This plate takes 130 W from a processor's lid and passes it to four heat pipes. Measure from the centre of the face on the lid; depths run away from the processor.
- A 24 mm square thermal pad lies centred between plate and lid.
- Pipes: 6 mm across, parallel to x, at y = ±3.2 and ±9.6 mm, axes 5 mm deep, straight for about 34 mm. They swell if heated much above 140 °C.
- A clamping frame bears on the plate's back, 4 mm deep. Its four 2.1 mm pins at (±15, ±15.5) mm pass through the plate and are spread to 2.7 mm; their finished heads end 1.3 mm deep and must not touch the lid.
- Clamp force is 276 N in service.
- The pad's face must be flat within 0.05 mm after assembly.
- We build 50,000 coolers a year, with one plate in each.

Heat has to cross this plate with little loss and enter round pipes at low temperature. Copper does both: the 1.95 mm left under the grooves costs about 130 x 0.00195 / (390 x 0.00058) = 1.1 K over the pad's area, and it takes tin-bismuth solder, which melts at 138 °C, without plating.

The blank is 35 x 34.5 mm, punched from strip. The grooves are milled to a 3.05 mm radius, which leaves 0.05 mm around each pipe for solder. They are 2.05 mm deep and open to the back, so a ball cutter makes each in a straight pass.

The pin heads need to stay behind the lid, so two edges are stepped down by 1.5 mm over a width of 3.5 mm. The 2.1 mm holes are countersunk there at 90° to 2.7 mm. That leaves a contact face of 35 x 27.5 mm, which still holds the whole pad. The face is skimmed last, because staking and soldering can pull it out of flat.

The model, in CadQuery:

```python
"""Base. The origin is the centre of its back, where the clamping frame bears; z runs toward the processor, and the contact face is at z = 4."""

import cadquery as cq

HEIGHT = 124                    # the whole cooler, from the pipes' far ends to the contact face; it cancels out here
BASE_X, BASE_Y, BASE_T, BASE_R = 35, 34.5, 4, 0.5
STEP_W, STEP_H = 3.5, 1.5       # keeps the staked pins behind the contact face
PIN_X, PIN_Y = 30, BASE_Y - STEP_W
PIN_D = 2.1
PIN_HEAD = 2.7
PIPE_D = 6
PIPE_PITCH = 6.4
SOLDER_D = PIPE_D + 0.1         # the grooves, with room for solder
PIPE_DEPTH = 5                  # contact face to the pipes' axes
PIPE_Y = [(1.5 - i) * PIPE_PITCH for i in range(4)]
SEAT_Z = HEIGHT - BASE_T
PIPE_Z = HEIGHT - PIPE_DEPTH
PINS = [(sx * PIN_X / 2, sy * PIN_Y / 2) for sx in (-1, 1) for sy in (-1, 1)]


def pipe_beds():
    """The four round beds of the pipes; z = 0 is the plate's back, where the clamping frame bears."""
    return (
        cq.Workplane("YZ")
        .pushPoints([(y, PIPE_Z - SEAT_Z) for y in PIPE_Y])
        .circle(SOLDER_D / 2)
        .extrude(BASE_X, both=True)
    )


beds = pipe_beds()
base = (
    cq.Workplane("XY")
    .box(BASE_X, BASE_Y, BASE_T, centered=(True, True, False))
    .edges("|Z")
    .fillet(BASE_R)
    .faces(">Z")
    .workplane(origin=(0, 0, 0))
    .rarray(BASE_X, PIN_Y, 1, 2)
    .rect(BASE_X, STEP_W)
    .cutBlind(-STEP_H)
    .cut(beds)
    .faces(">Z")
    .workplane(offset=-STEP_H, origin=(0, 0, 0))
    .pushPoints(PINS)
    .cskHole(PIN_D, PIN_HEAD, 90)
)

result = base
```
